This plate closes the right side of a tilting camera head and carries it on its pivot. From the tilt axis, the head's side has a 44 mm radius, is cut flat 32 mm ahead and is squared down to 44 mm below in the lower front quarter; three M3 screws enter it at 22 mm ahead and 29 up, 36 aft and 8 up, and 14 aft and 34 down. A hollow pivot with a 12.06 mm seat is pressed in on the axis, and a 3 mm stop pin 15.4 mm ahead and 18.4 mm below it, where the motor can push with 6 N; the fork's fixed arm lies only 4 mm outside the head's side. The 0.33 kg head lands at up to 3 g in the rain, and 60 right-hand plates a year are required.

Two press fits and a 4 mm gap settle this part. Nylon would creep and let the pivot go loose, so it is 6061 sheet. At 3 mm thick it leaves 1 mm to the arm.

The outline is the head's own, cut by laser. A laser's edge isn't good enough to press into, so the two fits are reamed: 12.00 mm for the pivot, which gives 0.06 mm of grip, and 2.98 mm for the stop pin. The loads are small: half the head at 3 g is 5 N.

Screw heads must not stand out into that 1 mm. The three holes are countersunk to 6.8 mm on the outside, which sinks an M3 head flush and still leaves about 1.3 mm of plate under it.

The edges are in reach of fingers when lenses are cleaned, so the plate is tumbled before it is painted.

The plate is held at only three points, and bare on the head's rim it would let rain creep in to the cameras. So once painted it is bedded on a 1 mm bead of neutral-cure silicone, which doesn't attack metal as the acetic kind does. The bead runs round the rim and once round each screw hole, since water also gets under a countersunk head; thread locker shuts the way along the threads. The screws press the bead to a film, so the 1 mm to the arm stays.

CAD program (FreeCAD, mm):

```python
"""Right cheek, lying on its inner face: z is the tilt axis and points outward, x points ahead and y up. The left one, drawn first, has x aft."""

import math
import FreeCAD as App
import Part
from FreeCAD import Vector

HEAD_R = 44
HEAD_FRONT = 32
CHEEK = 3
TRUNNION_SEAT = 12
HEAD_SCREWS = ((-22, 29), (36, 8), (14, -34))
TILT_RANGE = (-20, 100)
STOP_R = 24
STOP_PIN = (3, 8)
CLEAR = {2: 2.4, 2.2: 2.6, 2.5: 2.9, 3: 3.4, 4: 4.5, 5: 5.5, 6: 6.6}


def sin(angle):
    return math.sin(math.radians(angle))


def cos(angle):
    return math.cos(math.radians(angle))


def circle_of(d, count, start=45):
    return [(d / 2 * cos(start + 360 * k / count), d / 2 * sin(start + 360 * k / count)) for k in range(count)]


STOP_AT = circle_of(2 * STOP_R, 1, -90 - sum(TILT_RANGE) / 2)[0]


def head_face():
    r = 2  # corner radius
    x = -HEAD_FRONT + r
    top = Vector(x, math.sqrt((HEAD_R - r) ** 2 - x ** 2), 0)
    bottom = Vector(x, -HEAD_R + r, 0)
    angle = math.degrees(math.atan2(top.y, top.x))

    def on_corner(center, a):
        return center + Vector(r * cos(a), r * sin(a), 0)

    start = Vector(0, -HEAD_R, 0)
    p1 = on_corner(top, angle)
    p2 = Vector(-HEAD_FRONT, top.y, 0)
    p3 = Vector(-HEAD_FRONT, bottom.y, 0)
    p4 = Vector(x, -HEAD_R, 0)
    side = [
        Part.Arc(start, Vector(HEAD_R, 0, 0), p1),
        Part.Arc(p1, on_corner(top, (angle + 180) / 2), p2),
        Part.LineSegment(p2, p3),
        Part.Arc(p3, on_corner(bottom, 225), p4),
        Part.LineSegment(p4, start),
    ]
    return Part.Face(Part.Wire([s.toShape() for s in side]))


def make_left_cheek():
    # its inner face, at z = 0, is bedded on silicone round the rim and the screw holes
    cheek = head_face().extrude(Vector(0, 0, CHEEK))

    def hole(radius, x=0, y=0):
        return Part.makeCylinder(radius, CHEEK + 2, Vector(x, y, -1))

    cheek = cheek.cut(hole(TRUNNION_SEAT / 2))
    cheek = cheek.cut(hole(STOP_PIN[0] / 2 - 0.01, *STOP_AT))
    r, sink_r = CLEAR[3] / 2, 6.8 / 2
    sink = sink_r - r  # depth of the 90 degree countersink
    for x, y in HEAD_SCREWS:
        cheek = cheek.cut(hole(r, x, y))
        cheek = cheek.cut(Part.makeCone(r, sink_r, sink, Vector(x, y, CHEEK - sink)))
    return cheek


left = make_left_cheek()

result = left.mirror(Vector(0, 0, 0), Vector(1, 0, 0))
Part.show(result)
```
